This part rides on a ball nut and pulls a tendon. Three sit side by side in a flat unit.

- Datum: the screw's axis.
- Nut: M8 x 0.75 thread, 6.5 mm long, at (0, 0).
- A guide bush, 7 mm across, is held at (9.5, -2). It runs on a rod and stops the nut from turning.
- Tendon: braided, 0.8 mm, at (0, 6.5), ending in a knot that fits a 2.4 mm hole. Pull 140 N at peak.
- Room: 16 mm motors lie at (9, 12) and (-12, 12). The carriages sit 21 mm apart along x, and the floor is at y = -7.5.
- Every millimetre of length is taken from the stroke.
- 900 a year.

The outline is what remains between two motors, the floor and the next carriage. It is milled from brass, which cuts cleanly and takes a fine thread.

A thickness of 7 mm gives the nut its full thread and costs no more stroke than that. The walls round the guide bush are 1.2 mm, and 2.2 mm remains between its bore and the thread. A tapered lug, about 6 mm wide at the tendon's hole, rises between the motors to reach the tendon.

The tendon passes a 1 mm hole, and its knot sits in a well 2.4 mm across and 4 mm deep. The knot bears on a shoulder 3 mm thick: 140 / 3.74 mm² = 37.4 MPa, low for brass. Sunk in the well, it adds nothing to the length.

The part in FreeCAD (millimetres):

```python
"""Carriage. Screwed onto the ball nut; the tendon is knotted in its lug."""

import math
import FreeCAD as App
import Part
from FreeCAD import Vector

ROD_OFF = (9.5, -2)
TENDON_OFF = 6.5
NUT_THREAD = 8
CARRIAGE_T = 7
KNOT_D = 2.4
KNOT_DEPTH = 4
TENDON_HOLE = 1
GUIDE_BUSH_D = 7


def corner_arcs(corners):
    """Start, middle and end of the arc at each corner (u, v, radius)."""
    ends = []
    for before, (u, v, radius), after in zip(corners[-1:] + corners[:-1], corners, corners[1:] + corners[:1]):
        corner = Vector(u, v, 0)
        a = (Vector(before[0], before[1], 0) - corner).normalize()
        b = (Vector(after[0], after[1], 0) - corner).normalize()
        half = a.getAngle(b) / 2
        back = radius / math.tan(half)
        middle = (a + b).normalize() * (radius * (1 / math.sin(half) - 1))
        ends.append((corner + a * back, corner + middle, corner + b * back))
    return ends


def pattern(corners):
    """A flat outline with rounded corners."""
    ends = corner_arcs(corners)
    edges = []
    for arc, following in zip(ends, ends[1:] + ends[:1]):
        edges.append(Part.Arc(*arc).toShape())
        edges.append(Part.LineSegment(arc[2], following[0]).toShape())
    return Part.Face(Part.Wire(edges))


def along_z(spot, d, z0, z1):
    return Part.makeCylinder(d / 2, z1 - z0, Vector(spot[0], spot[1], z0))


CARRIAGE_PATTERN = [(-6.3, -6.7, 6), (14.2, -6.7, 4.6), (14.2, 2.7, 4.6), (5.1, 2.7, 2.5), (1.2, 8.6, 2), (-1.8, 8.6, 2), (-6.3, 2.2, 5)]

carriage = pattern(CARRIAGE_PATTERN).extrude(Vector(0, 0, CARRIAGE_T))
carriage = carriage.cut(along_z((0, 0), NUT_THREAD, 0, CARRIAGE_T))
carriage = carriage.cut(along_z(ROD_OFF, GUIDE_BUSH_D, 0, CARRIAGE_T))
carriage = carriage.cut(along_z((0, TENDON_OFF), TENDON_HOLE, 0, CARRIAGE_T))
carriage = carriage.cut(along_z((0, TENDON_OFF), KNOT_D, 0, KNOT_DEPTH))

result = carriage
Part.show(result)
```
